The top of a robot's battery needs thermal insulation. The battery is cooled to 55 °C while the air round it reaches 72 °C.

- Battery top: 136 × 304 mm. Insulation 5 mm thick already stands round all four sides, flush with the top.
- No more than 4 W may enter through the top.
- A steel strap 28 mm wide runs lengthwise over the insulation, 4.5 mm above the battery, and presses with 350 N. Its legs go down 157.5 mm from the middle, with inside bends of 2.5 mm radius.
- An electronics plate hangs 12 mm above the battery's top.
- Folding handles lie in the top; the insulation must come away with the strap to bare them.

Yearly need: 20.

With 12 mm of height, part of it taken by the strap, the insulation has to be thin. I choose faced aerogel felt, 5 mm thick. At about 0.02 W/m K, its 0.045 m² pass 0.02 × 0.045 / 0.005 × 17 K = 3 W. Common felt conducts about twice as much.

It is a plain rectangle cut from sheet, 146 × 309 mm with 2 mm corners. The width covers the side insulation's upper edges too, so no gap opens there. Lengthwise it stops at 154.5 mm from the middle, just before the strap's bends begin, so they don't crush its ends.

The strap squeezes it by 0.5 mm, which keeps it in touch with the battery. There are no holes for the handles: the mat is bonded to the strap and lifts off with it.

The part in build123d (millimetres):

```python
"""Top lagging. It lifts off with the strap, and bares the handles."""

from math import acos, sin, tan
from build123d import *

SHEET_16 = 1.52
SHEET_14 = 1.9
SHEET_13 = 2.28
SHEET_11 = 3.04
PLATE_3_16 = 4.76
PLATE_1_4 = 6.35
PLATE_5_16 = 7.94
BEND_R = {SHEET_16: 1.6, SHEET_14: 2, SHEET_13: 2.5, SHEET_11: 4, PLATE_3_16: 6, PLATE_1_4: 8, PLATE_5_16: 8}  # inside radii
FELT_T = 5
BATTERY_SIZE = (136, 304, 165)
LAGGED_X = BATTERY_SIZE[0] / 2 + FELT_T
LAGGED_Y = BATTERY_SIZE[1] / 2 + FELT_T
STRAP_T = SHEET_13


def four(x, y):
    return [(x, y), (-x, y), (-x, -y), (x, -y)]


def path_of(points):
    """A closed run of lines (start, end) and arcs (start, middle, end). A third number rounds that corner or, if negative, chamfers it."""
    turns = []
    for before, here, after in zip([points[-1], *points], points, [*points[1:], points[0]]):
        p, size = Vector(*here[:2]), here[2] if len(here) > 2 else 0
        a, b = (Vector(*before[:2]) - p).normalized(), (Vector(*after[:2]) - p).normalized()
        if size > 0:
            half = acos(a.dot(b)) / 2
            turns.append([p + a * (size / tan(half)), p + (a + b).normalized() * (size / sin(half) - size), p + b * (size / tan(half))])
        else:
            turns.append([p - a * size, p - b * size] if size else [p])
    runs = []
    for turn, following in zip(turns, [*turns[1:], turns[0]]):
        runs += [tuple(turn)] * (len(turn) > 1) + [(turn[-1], following[0])] * ((turn[-1] - following[0]).length > 1e-6)
    return runs


def outline(points, plane=Plane.XY):
    """The sketch inside path_of(points), on a plane."""
    return plane * Face(Wire([Edge.make_line(*run) if len(run) == 2 else Edge.make_three_point_arc(*run) for run in path_of(points)]))


def plate(x, y, r=0, plane=Plane.XY, at=(0, 0)):
    """A rectangle of half sizes x and y with round corners."""
    return outline([(at[0] + u, at[1] + v, r) for u, v in four(x, y)], plane)


def lagging(half_x, half_y):
    extrude(plate(half_x, half_y, 2), FELT_T)


with BuildPart() as mat:
    lagging(LAGGED_X, LAGGED_Y - BEND_R[STRAP_T])

result = mat.part
```
